Three probe carriages on each inspection machine are driven round a pipe, each by a pinion that climbs a fixed arc of teeth. With the pipe's axis as datum and angles from the top, the arc sits on twelve posts, 40 mm in diameter, at radius 300 and every 25° from −137.5° to 137.5°, with M6 threads. A hardened rail, 325 mm in outside radius, lies in front on an 8 mm spacer and must be located from the arc by two 6 mm dowels at ±100°. The pinion has 18 teeth of module 3, with its axis at radius 345 and 13 mm of its teeth in mesh. The carriage swings ±120°, with its pinion 24° to one side. Pipe of 244.5 mm must pass out at the bottom. Peak drive torque is 580 N m about the pipe. Water runs over everything. We build eighteen a year.

Centre distance and pinion fix the gear: 345 × 2 / 3 − 18 = 212 teeth to the full circle. Their tips lie at radius 321, 4 mm inside the rail's edge, so the rail shields them.

The arc reaches 150.3° each way. That covers the pinion at 144°, and leaves 277 mm between its ends for the pipe. It ends in a gap between two teeth, so no tooth is cut thin.

Peak tooth force is 580 / 0.318 = 1.8 kN. Over 13 mm of module 3 teeth the root stress is about 100 MPa, so quenched and tempered 420 stainless plate, 15 mm thick, is strong enough and stands the water. It can be hobbed as it is, with no hardening afterwards to warp an open ring.

The blank is laser cut to a 280 mm inner radius. The two dowel holes are reamed, and the teeth are hobbed from them, so teeth and rail share one centre.

The part in CadQuery (millimetres):

```python
"""Toothed arc."""

import math
import cadquery as cq


def pm(*sizes):
    """Each size to either side."""
    return [side * size for size in sizes for side in (-1, 1)]


def row(count, pitch, middle=0):
    return [middle + (k - (count - 1) / 2) * pitch for k in range(count)]


def clock(radius, angle):
    """The point at an angle from the top, clockwise."""
    return radius * math.sin(math.radians(angle)), radius * math.cos(math.radians(angle))


CLEAR = {3: 3.4, 4: 4.5, 5: 5.5, 6: 6.6, 8: 9, 10: 11, 12: 13.5, 16: 17.5, 20: 22}  # ISO 273 clearance holes
LEAD_IN = 0.5
RING_MID = 300
POST_ANGLES = row(12, 25)
RING_DOWELS = [clock(RING_MID, a) for a in pm(100)]
ARC_M = 3
ARC_TEETH = 212
ARC_T = 15
ARC_IN = 280
BACKLASH = 0.15
ARC_HALF = 88.5 * 360 / ARC_TEETH  # it ends in a gap between two teeth


def toothed_arc(module, teeth, count, inner, end):
    """Outline of a ring sector with 20 degree involute teeth, 2.25 modules deep, one of them at the top."""
    pitch_r = module * teeth / 2
    base, root, tip = pitch_r * math.cos(math.radians(20)), pitch_r - 1.25 * module, pitch_r + module

    def roll(r):
        pressure = math.acos(base / r)
        return math.tan(pressure) - pressure

    def half(r):
        """Half the angle that a tooth takes up at a radius."""
        return math.degrees((math.pi * module - 2 * BACKLASH) / (4 * pitch_r) + roll(pitch_r) - roll(r))

    def arc(*places):
        return cq.Edge.makeThreePointArc(*(cq.Vector(*clock(r, a)) for r, a in places))

    def line(start, stop):
        return cq.Edge.makeLine(cq.Vector(*clock(*start)), cq.Vector(*clock(*stop)))

    flank = (root, (root + tip) / 2, tip)
    edges = [line((inner, -end), (root, -end))]
    last = -end
    for a in row(count, 360 / teeth):
        foot = a - half(root)
        edges.append(arc((root, last), (root, (last + foot) / 2), (root, foot)))
        edges.append(arc(*((r, a - half(r)) for r in flank)))
        edges.append(arc((tip, a - half(tip)), (tip, a), (tip, a + half(tip))))
        edges.append(arc(*((r, a + half(r)) for r in reversed(flank))))
        last = a + half(root)
    edges.append(arc((root, last), (root, (last + end) / 2), (root, end)))
    edges.append(line((root, end), (inner, end)))
    edges.append(arc((inner, end), (inner, 0), (inner, -end)))
    return cq.Wire.assembleEdges(edges)


result = (
    cq.Workplane("XY")
    .add(toothed_arc(ARC_M, ARC_TEETH, 177, ARC_IN, ARC_HALF))
    .toPending()
    .extrude(ARC_T)
    .faces(">Z")
    .workplane(origin=(0, 0, ARC_T))
    .pushPoints([clock(RING_MID, a) for a in POST_ANGLES])
    .hole(CLEAR[6])
    .faces(">Z")
    .workplane(origin=(0, 0, ARC_T))
    .pushPoints(RING_DOWELS)
    .cskHole(6, 6 + 2 * LEAD_IN, 90)  # the teeth are hobbed from these
)
```
